Four of these keep a 4.5 kg battery in place on the flat steel chassis plate of an indoor robot, one at each side of the pack, which makes 800 a year. The pack is 150 x 220 and 95 high, and each stop's face stands 0.5 off it. Foam under a deck, 3 above the pack, holds it down. Measured outward from that face, the plate has two M5 threads at 16, spaced 64 apart along the pack's side; at the rear the plate ends at 25.5, and between the two threads a notch 48 wide cuts it back to 9.5. A hard knock may throw the pack against one stop at 5 g, about 220 N. The rear stop is taken off whenever the battery is changed, with a key from above.

An angle with its foot pointing away from the pack keeps both screws in the open, so the rear one comes off without moving the battery. All four are the same piece: 3 mm mild steel strip, laser-cut, bent once and zinc plated.

The upright is 22 high, enough to catch the pack's side above its rounded lower edges, and 80 wide to spread the push. If the knock lands at the very top, bending is 220 × 22/(80 × 3²/6) = 40 MPa, well under this steel's yield. The foot is 25 long, so it ends just inside the plate's rear edge, where its middle bridges the notch. At 16 from the face, the screw heads clear the inside of the bend by about 6. The 5.5 holes let the stop shift only 0.25 either way; scatter in the pack's size is taken up by the 0.5 gap.

CAD program (CadQuery, mm):

```python
"""Battery stop."""

import cadquery as cq

SIDES = (1, -1)  # either way from the middle of the stop's width
CLEAR = {3: 3.4, 4: 4.5, 5: 5.5, 6: 6.6, 8: 9}  # clearance holes, ISO 273 medium
SHEET_T, SHEET_R = 3, 3  # of the small brackets
BATTERY_STOP_W = 80
BATTERY_STOP_H = 22
BATTERY_STOP_FOOT = 25
BATTERY_STOP_SCREW = (16, 32)

bend = SHEET_R + SHEET_T

strip = (
    cq.Workplane("XZ")
    .moveTo(0, BATTERY_STOP_H)
    .lineTo(0, bend)
    .tangentArcPoint((bend, 0), relative=False)
    .lineTo(BATTERY_STOP_FOOT, 0)
    .lineTo(BATTERY_STOP_FOOT, SHEET_T)
    .lineTo(bend, SHEET_T)
    .tangentArcPoint((SHEET_T, bend), relative=False)
    .lineTo(SHEET_T, BATTERY_STOP_H)
    .close()
    .extrude(BATTERY_STOP_W / 2, both=True)
    .edges("(>Z and |X) or (>X and |Z)")
    .fillet(3)
)

holes = (
    cq.Workplane("XY")
    .pushPoints([(BATTERY_STOP_SCREW[0], s * BATTERY_STOP_SCREW[1]) for s in SIDES])
    .circle(CLEAR[5] / 2)
    .extrude(SHEET_T)
)

result = strip.cut(holes)
```
